One piece has to join a wheel drive, two suspension arms and a spring. Origin: centre of the gearbox face, z outboard, y up.

- Gearbox: 60 mm square, 50 mm pilot 4 mm high, four M5 threads on a 70 mm circle at 45 degrees. Gearbox and motor run inboard from z = 0.
- Arms: pivot axes along x at y = −23 and 30, z = −44; cheeks 105 mm apart inside, with 1 mm bush flanges. Shoulder screws 8 × 16 mm with 11 mm of M6. The arms' webs begin at z = −59.
- Spring: 35 mm across, standing at y = 53, z = −17, round a rod with a 17 mm long M10 stud, of which the top 3 mm are relieved.
- Wheel: a 44 mm hub turns at z = 14; screw heads on its 28 mm radius turn at z = 17.3.

The floor pushes up with 960 N at z = 46. Each pivot sees up to 1,000 N. We need 400 a year.

The wheel's push acts 63 mm outboard of the spring, so the piece carries a moment of 960 × 0.063 = 60 N m into the arms. Over pivots 53 mm apart that is 1.1 kN for each arm. A one-piece fork, milled from 6061-T6, keeps the gearbox face square to the pivots.

The front web is 12 mm thick, which leaves 2 mm to the hub. The 5 mm high screw heads are sunk 5.5 mm; left proud, they would pass the wheel's screw heads by only 0.3 mm. A 50 mm bore centres the gearbox.

Two cheeks, 18 mm wide, run 54 mm inboard, 10 mm past the pivots. Each pivot's shoulder sits 8 mm deep in a bored seat, with 10 mm of thread behind it. The window between the cheeks clears the drive by 3 mm at the sides and top.

The top bar is 20 mm thick. It gives the spring a flat seat and the M10 stud 14 mm of thread. Tumbling takes off the sharp edges.

The part in CadQuery (millimetres):

```python
"""Wheel carrier."""

import cadquery as cq

WHEEL_R = 76
PIVOT_X, ARM_L, PIVOT_ZS = 158, 90, (53, 106)
PIVOT_D = 8
PIVOT_PILOT = 8
FORK_W, FORK_IN, FORK_R, FORK_BELOW = 102, 66, 10, 34
FLANGE_X, CARRIER_WEB, CARRIER_DEPTH, CARRIER_ABOVE, CARRIER_R = 292, 12, 54, 53, 4
DRIVE_PILOT = 50
DRIVE_BOLT_R = 35
SPRING_X = 275
ROD_STUD = 10
CLEAR = {4: 4.5, 5: 5.5, 6: 6.6, 8: 9}
LEAD_IN = 0.5

CARRIER_PIVOT = PIVOT_X + ARM_L - FLANGE_X


def fork_window(top):
    """The room for the drive between a fork's cheeks; it is open below."""
    height = top + FORK_BELOW + 2 * FORK_R
    return (
        cq.Workplane("XY", origin=(0, top - height / 2, 0))
        .rect(FORK_IN, height)
        .extrude(-CARRIER_DEPTH)
        .edges("|Z")
        .fillet(FORK_R)
    )


def fork_outline(top):
    height = top + FORK_BELOW
    return (
        cq.Workplane("XY", origin=(0, top - height / 2, -CARRIER_DEPTH))
        .rect(FORK_W, height)
        .extrude(CARRIER_DEPTH + CARRIER_WEB)
        .edges("|Z")
        .fillet(CARRIER_R)
    )


PIVOT_THREAD = PIVOT_PILOT + 18


def pivot_seats(body, z):
    """Each pivot's shoulder sits in a bored seat, which takes its bending; the thread behind only holds it in."""
    points = [(height - WHEEL_R, 0) for height in PIVOT_ZS]
    for side in (1, -1):
        cheek = cq.Workplane(cq.Plane(origin=(side * FORK_W / 2, 0, z), xDir=(0, 1, 0), normal=(side, 0, 0)))
        body = (
            body.copyWorkplane(cheek)
            .pushPoints(points)
            .hole(6, PIVOT_THREAD)
            .pushPoints(points)
            .cskHole(PIVOT_D, PIVOT_D + 2 * LEAD_IN, 90, PIVOT_PILOT)
        )
    return body


CARRIER_SINK, CARRIER_SINK_D = 5.5, 10


def make_wheel_carrier():
    """Its origin is the middle of the gearbox face; z points outboard, y up."""
    carrier = (
        fork_outline(CARRIER_ABOVE)
        .cut(fork_window(FORK_IN / 2))
        .copyWorkplane(cq.Workplane("YX"))
        .pushPoints([(0, 0)])
        .cskHole(DRIVE_PILOT, DRIVE_PILOT + 2 * LEAD_IN, 90, CARRIER_WEB)
        .copyWorkplane(cq.Workplane("XY", origin=(0, 0, CARRIER_WEB)))
        .polarArray(DRIVE_BOLT_R, 45, 360, 4)
        .cboreHole(CLEAR[5], CARRIER_SINK_D, CARRIER_SINK, CARRIER_WEB)
    )
    carrier = pivot_seats(carrier, CARRIER_PIVOT)
    return (
        carrier.copyWorkplane(cq.Workplane("ZX", origin=(0, CARRIER_ABOVE, 0)))
        .pushPoints([(SPRING_X - FLANGE_X, 0)])
        .hole(ROD_STUD, CARRIER_ABOVE - FORK_IN / 2)
    )


result = make_wheel_carrier()
```
